400 a year of these: the endless track of a swinging arm that helps a 220 kg robot up stairs.

Origin at the sprocket's centre, x along the arm, y up. The sprocket has a radius of 128 mm, with 16 half-round notches of radius 10 centred on its rim. Their floor is a rib 11 mm to one side of the track's middle plane. A guide flange stands 22.5 mm to the other side. The end wheel, radius 105, is at (382, -23) and has a groove 24 wide in the middle; two rollers have the same groove. An idler of radius 30 at (194, 31.3) presses on the outside of the upper run.

The tension member is bought: an endless aramid belt 44 wide, 1.2 thick and 1,607 long, good for 20 kN, primed for the track's rubber, with a 9 mm square hole every 51.84 mm. Peak sprocket torque is 160 N m. Expect mud, wet concrete and sharp step edges.

Step edges tear at the track, so it is natural rubber, pressed and cured round the belt in a two-part mould. The rubber bonds to the primed belt, and joins through its square holes.

Sixteen pitches of 51.84 mm make a circle of radius 132, so the belt must lie 4 mm above the running face. Thirty-one pitches fill its length, which gives 31 drive lugs and 31 cleats, one pair at each hole.

The lugs are half-round with a 9 mm radius, 1 mm less than the notches. At 20 mm wide they clear the rib by 1 mm and the wheels' grooves by 2 mm a side. If one lug took the whole 160 / 0.132 = 1,210 N, its root would see 3.4 MPa. The 9 mm square plug of rubber in the belt's hole would see 15 MPa by itself, so the bond to the belt must carry the lug.

The band is 44 wide and 6 thick, with cleats 10 high. Those 16 mm make the belt taut with the idler where it stands. The cleats taper to 24 mm at the tip, which leaves 28 mm gaps for step edges.

CAD program (CadQuery, mm):

```python
"""Flipper track."""

import math
import cadquery as cq

FLIPPER_DROP = 37  # below level
WHEELBASE = 356
SPROCKET_R = 128
SPROCKET_TEETH = 16
TRACK_W, BELT_T, CLEAT_H, CLEAT_L, LUG_R, LUG_W = 44, 6, 10, 28, 9, 20
CORD_AT, CORD_T, CORD_HOLE = 4, 1.2, 9  # the aramid belt within each track, from the running face
TRACK_PITCH, TRACK_LUGS, LOWER_RUN = math.tau * (SPROCKET_R + CORD_AT) / SPROCKET_TEETH, 31, 7  # along the cords; pitches between the lowest notches of this sprocket and of the one a wheelbase away, which the robot's main track joins to it
LOWEST_NOTCH = math.degrees((LOWER_RUN * TRACK_PITCH - WHEELBASE) / 2 / (SPROCKET_R + CORD_AT)) - 90
SPROCKET_PHASE = math.remainder(LOWEST_NOTCH + FLIPPER_DROP, 360 / SPROCKET_TEETH)  # against its flipper
END_WHEEL_R = 105
IDLER_R = 30
END_WHEEL_AT = (382, END_WHEEL_R - SPROCKET_R)
IDLER_AT = (194, 31.3)


def wrap(circles):
    """A band anticlockwise round circles (x, y, r; r < 0 presses it in): centre, r, and the angles at which it meets and leaves each."""
    normals = []
    for (x0, y0, r0), (x1, y1, r1) in zip(circles, circles[1:] + circles[:1]):
        normals.append(math.atan2(y1 - y0, x1 - x0) - math.acos((r0 - r1) / math.hypot(x1 - x0, y1 - y0)))
    return [(cq.Vector(x, y, 0), r, a, a + (b - a) % math.copysign(math.tau, r)) for (x, y, r), a, b in zip(circles, normals[-1:] + normals, normals)]


def polar(r, angle):
    return cq.Vector(r * math.cos(angle), r * math.sin(angle), 0)


def outline(circles, grow=0):
    """The closed outline of such a band."""
    arcs = [[c + polar(r + grow, t) for t in (a, (a + b) / 2, b)] for c, r, a, b in wrap(circles)]
    band = cq.Workplane("XY").moveTo(arcs[-1][2].x, arcs[-1][2].y)
    for start, middle, end in arcs:
        band = band.lineTo(start.x, start.y).threePointArc((middle.x, middle.y), (end.x, end.y))
    return band.close()


BACK_BEND = -(IDLER_R + CLEAT_H + BELT_T)  # the idler bears on the cleats
FLIPPER_LOOP = [(0, 0, SPROCKET_R), (*END_WHEEL_AT, END_WHEEL_R), (*IDLER_AT, BACK_BEND)]
FLIPPER_TRACK = (FLIPPER_LOOP, 180 + SPROCKET_PHASE)


def cleats_of(loop, notch):
    """The places of a track's cleats on its cords, x outward: all at one pitch, from the notch at that angle on the first sprocket."""
    arcs, spans, places, run = wrap([(x, y, r + CORD_AT) for x, y, r in loop]), [], [], 0
    for (c, r, a, b), (c1, r1, a1, _) in zip(arcs, arcs[1:] + arcs[:1]):
        spans.append((run, c, r, a, b))
        run += (b - a) * r + (c1 + polar(r1, a1) - c - polar(r, b)).Length
    assert abs(run - TRACK_LUGS * TRACK_PITCH) < 0.2
    first = (math.radians(notch) - arcs[0][2]) % math.tau * arcs[0][1]
    for s in ((first + k * TRACK_PITCH) % run for k in range(TRACK_LUGS)):
        start, c, r, a, b = [span for span in spans if span[0] <= s][-1]
        beyond = max(s - start - (b - a) * r, 0)
        angle = a + (s - start - beyond) / r
        at = c + polar(r, angle) + polar(beyond, angle + math.pi / 2)
        places.append(cq.Location(at, cq.Vector(0, 0, 1), math.degrees(angle)))
    return places


def make_track_cords(loop, notch):
    """An endless woven belt; the rubber keys through it at each cleat."""
    holes = cq.Workplane("XY").pushPoints(cleats_of(loop, notch)).box(BELT_T, CORD_HOLE, CORD_HOLE)
    return (
        outline(loop, CORD_AT + CORD_T / 2)
        .extrude(TRACK_W / 2, both=True)
        .cut(outline(loop, CORD_AT - CORD_T / 2).extrude(TRACK_W / 2, both=True))
        .cut(holes)
    )


def make_track(loop, notch):
    """Cleats outside and drive lugs inside, moulded over the cords."""
    top, cleats, cords = BELT_T + CLEAT_H - CORD_AT, cleats_of(loop, notch), make_track_cords(loop, notch)
    cleat = (
        cq.Workplane("XY")
        .polyline([(-1, -CLEAT_L / 2 - 2), (top, 2 - CLEAT_L / 2), (top, CLEAT_L / 2 - 2), (-1, CLEAT_L / 2 + 2)])
        .close()
        .extrude(TRACK_W / 2, both=True)
        .val()
    )
    lugs = (
        cq.Workplane("XY")
        .pushPoints([place * cq.Location(cq.Vector(-CORD_AT, 0, 0)) for place in cleats])
        .cylinder(LUG_W, LUG_R)
    )
    return (
        outline(loop, BELT_T)
        .extrude(TRACK_W / 2, both=True)
        .union(cq.Workplane("XY").pushPoints(cleats).eachpoint(lambda place: cleat.moved(place)))
        .cut(outline(loop).extrude(TRACK_W / 2, both=True))
        .union(lugs)
        .cut(cords)
    )


result = make_track(*FLIPPER_TRACK)
```
